Job: close one side of a low housing and help carry its lid, which may bear 15 N of goods. The datum is the wall's middle, with y along it and z up.

- Floor and lid, 3 mm thick and 70 mm apart, have slots of 40.6 x 3.2 mm at y = ±60 and ±170.
- The end walls are 3 mm thick. Their inner faces are 484 mm apart, their outer faces 490 mm. Each has two notches at the corner, 14.6 mm high and 3 mm deep, at z = ±14.
- A rib meets the wall at y = 0 with an upright tab, 30 mm high and 3 mm thick, centred on z = 0.

The lid must lift off for repairs; the other joints are permanent. The robot works in dry rooms. There are two of these walls in each, so 40 a year.

All neighbours are joined through slots and notches, so a flat panel with tabs does the whole job. I cut it by laser from 3 mm MDF and glue it to everything but the lid.

The body is 484 x 70 mm and fits between the end walls. Two fingers at each end, 14 mm high, reach 3 mm further and finish flush with the end walls' outer faces. They have 0.6 mm of play in height, which the glue fills.

Four tabs on each long edge, 40 mm long and 3 mm high, enter floor and lid and end flush with their far faces. The upper ones stay dry and only locate the lid. One slot in the middle, 30.6 x 3.2 mm, takes the rib's tab and keeps the long wall from bowing. The wall is symmetrical, so one drawing serves both sides and it can't be fitted the wrong way round.

The model, in FreeCAD:

```python
"""Side wall, lying flat: x runs along it (the brief's y), y is up (the brief's z), and its thickness runs from z = 0 to 3."""

import FreeCAD as App
import Part
from FreeCAD import Vector

T = 3  # MDF
PLAY, END_PLAY = 0.2, 0.6  # a slot is so much wider, and so much longer, than its tab; the width is set by a trial joint
SLOT = T + PLAY
LONG_TAB, SHORT_TAB = 40, 30
BOX, BOX_H = 490, 70  # outside the walls; between floor and lid
INSIDE = BOX - 2 * T
FINGER = BOX_H / 5
WALL_TABS = (-170, -60, 60, 170)  # the tabs' middles along each long edge


def plate(length, width, x=0, y=0):
    """A plate of thickness T with its middle at x, y."""
    return Part.makeBox(length, width, T, Vector(x - length / 2, y - width / 2, 0))


tabs = [plate(LONG_TAB, 2 * T, x, y) for x in WALL_TABS for y in (-BOX_H / 2, BOX_H / 2)]
fingers = [plate(BOX, FINGER, 0, y) for y in (-FINGER, FINGER)]
slot = plate(SLOT, SHORT_TAB + END_PLAY)

wall = plate(INSIDE, BOX_H).multiFuse(tabs + fingers).cut(slot).removeSplitter()

result = wall
Part.show(result)
```
